This part joins a pan servo to the two upright sides of the frame that it turns.

Datum: the pan axis; x to the right, y to the rear.
- Sides: inner faces at x = ±23 mm. Each has two slots, 10.25 mm long and 3.25 mm high, at y = ±16.
- Servo horn: hub 7 mm, with one arm 17 mm long and up to 5.6 mm wide, pointing to -x. Its top must lie flush with this part's top. The gear cover is 4.2 mm below that top.
- A clamping plate lies on top, with M3 screws at (13, 0) and (-8, -8).
- A thrust washer, 16 mm across and 1 mm thick, lies on the gear cover.
- Cross plates stand at y = ±25.
- Loads: 0.15 N m from the servo; a 20 N press that comes down through the sides and is borne by the washer.
- 1,000 a year, used indoors.

The slots call for 3 mm material, and nothing here needs a third dimension: laser-cut MDF.

With its top flush with the horn, a 3 mm floor leaves 1.2 mm above the gear cover. The washer fills 1 mm of that, so the floor turns freely and meets it after 0.2 mm when pressed.

A 7.3 mm hole centres the hub. The arm lies in a 17.5 x 6 mm slot, which stops 5.5 mm short of the edge.

The body is 46 x 49 mm, 0.5 mm clear of each cross plate. Four 10 mm tabs enter the sides. At the hub 41.7 mm of width remains, so 20 N over 46 mm gives 230 / 62.6 = 3.7 MPa.

CAD program (FreeCAD, mm):

```python
"""Yoke floor."""

import FreeCAD as App
import Part
from FreeCAD import Vector

T = 3  # MDF
LEAD_IN = 0.5  # on every tab
LONG_TAB = 10  # floor tabs
M3_CLEAR = 3.4
HUB_D = 7
HUB_HOLE = HUB_D + 0.3
ARM_REACH = 17
ARM_ROOT_W = 5.6
ARM_SLOT_L, ARM_SLOT_W = ARM_REACH + 0.5, ARM_ROOT_W + 0.4
HORN_PLATE_HOLES = ((-13, 0), (8, 8))  # along and across the arm; their screws' heads pass the gear cover and the thrust washer
YOKE_HALF = 23  # to the cheeks' inner faces
YOKE_FLOOR_D = 49
YOKE_TAB_PITCH = 32


def tab(width):
    """A tab on an edge at the origin, pointing to +x."""
    half = width / 2
    outline = Part.makePolygon([
        Vector(0, -half, 0),
        Vector(T - LEAD_IN, -half, 0),
        Vector(T, -half + LEAD_IN, 0),
        Vector(T, half - LEAD_IN, 0),
        Vector(T - LEAD_IN, half, 0),
        Vector(0, half, 0),
        Vector(0, -half, 0),
    ])
    return Part.Face(outline).extrude(Vector(0, 0, T))


def horn_seat(side):
    """Pilot for a horn's hub, room for its arm toward -x, and the horn plate's screw holes, one of them on that side of y."""
    # the hub's seam is turned into the arm's slot
    hub = Part.makeCylinder(HUB_HOLE / 2, T).rotated(Vector(0, 0, 0), Vector(0, 0, 1), 180)

    r = ARM_SLOT_W / 2
    left, right = -ARM_SLOT_L + r, -r
    slot = Part.Wire([
        Part.LineSegment(Vector(left, -r, 0), Vector(right, -r, 0)).toShape(),
        Part.Arc(Vector(right, -r, 0), Vector(0, 0, 0), Vector(right, r, 0)).toShape(),
        Part.LineSegment(Vector(right, r, 0), Vector(left, r, 0)).toShape(),
        Part.Arc(Vector(left, r, 0), Vector(-ARM_SLOT_L, 0, 0), Vector(left, -r, 0)).toShape(),
    ])
    arm = Part.Face(slot).extrude(Vector(0, 0, T))

    screws = [
        Part.makeCylinder(M3_CLEAR / 2, T, Vector(-along, side * aside, 0))
        for along, aside in HORN_PLATE_HOLES
    ]
    return hub.multiFuse([arm] + screws)


floor = Part.makeBox(2 * YOKE_HALF, YOKE_FLOOR_D, T, Vector(-YOKE_HALF, -YOKE_FLOOR_D / 2, 0))
tabs = [
    tab(LONG_TAB).translated(Vector(YOKE_HALF, y, 0)).rotated(Vector(0, 0, 0), Vector(0, 0, 1), angle)
    for angle in (0, 180)
    for y in (-YOKE_TAB_PITCH / 2, YOKE_TAB_PITCH / 2)
]
floor = floor.multiFuse(tabs).removeSplitter()
floor = floor.cut(horn_seat(-1)).removeSplitter()

result = floor
Part.show(result)
```
